For toggle switches, a button pusher needs a tip that moves a lever both up and down. Datum: the socket's roof on the tip's axis; z up, x towards the socket's mouth.

- Socket in the arm: sliding dovetail, 4.42 mm wide down to z -0.5, narrowing to 3.22 at z -1.2. The arm's lower face is at z -1.6. The closed end is round about the axis; the mouth is at x 4.
- A spring pip, 0.35 high and 1 long, points down at x 2 and should hold the tip.
- Lever: up to 6 mm thick, pointing along y, its middle 17.3 mm below the datum.
- Force along z: 10 N either way; the drive cuts out at 18 N.
- Users swap it by hand. Indoors and garages.
- 200,000 a year, one with each product.

To push and pull without a clamp, the tip ends in a ring round the lever. Its 7 mm bore leaves 1 mm over the thickest lever, which swings as it moves. The ring is 2 mm thick, round in section, and 11 mm across.

It is moulded in ABS and parted in the plane of the ring, so bore and stem need no side core.

The head is a 4.3 mm dovetail with 0.06 mm of play a side, rounded where it leads, with a groove for the pip. It ends at x 3.5, inside the mouth.

The stem is the weak point, and is 3 mm thick. Pushed down, it is a column of about 12 mm that is free to sway along the lever. With 2,200 MPa for ABS, a 1.8 mm stem buckles near 19 N. That covers 10 N straight down, but leaves almost nothing at the 18 N cut-out. The 3 mm stem buckles near 150 N.

The swinging lever asks for more than a thin stem has. Tilted by 15°, and with little friction, it turns a 10 N push into 2.7 N sideways as well. Over 12 mm that is 32 N mm, or 56 MPa in a 1.8 mm stem before its sway adds to it, and ABS yields near 40 MPa. At 3 mm the same push gives 12 MPa, or 22 MPa at 18 N. A pull bends the stem more, as the lever then bears on the ring's lower side, 19 mm below the head: 51 N mm, or 19 MPa, and 35 MPa at 18 N, where a 2.8 mm stem would reach 43 MPa. The pull itself adds under 3 MPa. That leaves little at the cut-out, so a jammed lever needs testing. The stem is slimmer than the head's 3.1 mm neck, so it clears the socket's 3.22 mm opening, and ends above the bore.

The model, in build123d:

```python
"""Ring tip. Its ring goes round the lever of a toggle switch. It hangs below the button pusher's base, so the pusher is then taped to a ledge above the switch."""

from build123d import *

TAIL_W, TAIL_NECK, TAIL_LAND, TAIL_SLOPE, TAIL_H, TAIL_END = 4.3, 3.1, 0.5, 0.7, 1.8, 3.5
DETENT_X, DETENT_W, DETENT_H = 2, 1, 0.35  # the socket's pip clicks into a groove across the head
RING_D, RING_BORE, RING_STEM_D, RING_DROP = 11, 7, 3, 17.3  # a tilted lever also bends the stem
HANGING = (Align.CENTER, Align.CENTER, Align.MAX)


def dovetail_side(grow=0, top=0):
    wide, narrow = TAIL_W / 2 + grow, TAIL_NECK / 2 + grow
    return [(wide, top), (wide, -TAIL_LAND), (narrow, -TAIL_LAND - TAIL_SLOPE), (narrow, -TAIL_H)]


def dovetail_section(grow=0, top=0):
    side = dovetail_side(grow, top)
    with BuildSketch() as section:
        Polygon(*[(-y, z) for y, z in side], *side[::-1], align=None)
    return section.sketch


def dovetail(length, grow=0):
    """Head of a tip, hanging from z = 0: round where it leads, and running on along +x."""
    with BuildPart() as head:
        with BuildSketch(Plane.YZ):
            Polygon((0, 0), (0, -TAIL_H), *dovetail_side(grow)[::-1], align=None)
        revolve(axis=Axis.Z, revolution_arc=180)
        extrude(Plane.YZ * dovetail_section(grow), amount=length, dir=(1, 0, 0))
    return head.part


def detent(width):
    with BuildPart() as wedge:
        with BuildSketch(Plane.XZ):
            Polygon((DETENT_X - DETENT_W / 2, 0), (DETENT_X, -DETENT_H), (DETENT_X + DETENT_W / 2, 0), align=None)
        extrude(amount=width / 2, both=True)
    return wedge.part


def tip_head():
    with BuildPart() as head:
        add(dovetail(TAIL_END))
        add(detent(TAIL_W), mode=Mode.SUBTRACT)
    return head.part


mean_r, cord_r = (RING_D + RING_BORE) / 4, (RING_D - RING_BORE) / 4
with BuildPart() as tip:
    with Locations(Location((0, 0, -RING_DROP), (90, 0, 0))):
        Torus(mean_r, cord_r)
    with Locations((0, 0, -TAIL_LAND)):  # the stem starts inside the head, below the pip's groove
        Cylinder(RING_STEM_D / 2, RING_DROP - mean_r - TAIL_LAND, align=HANGING)
    add(tip_head())

result = tip.part
```
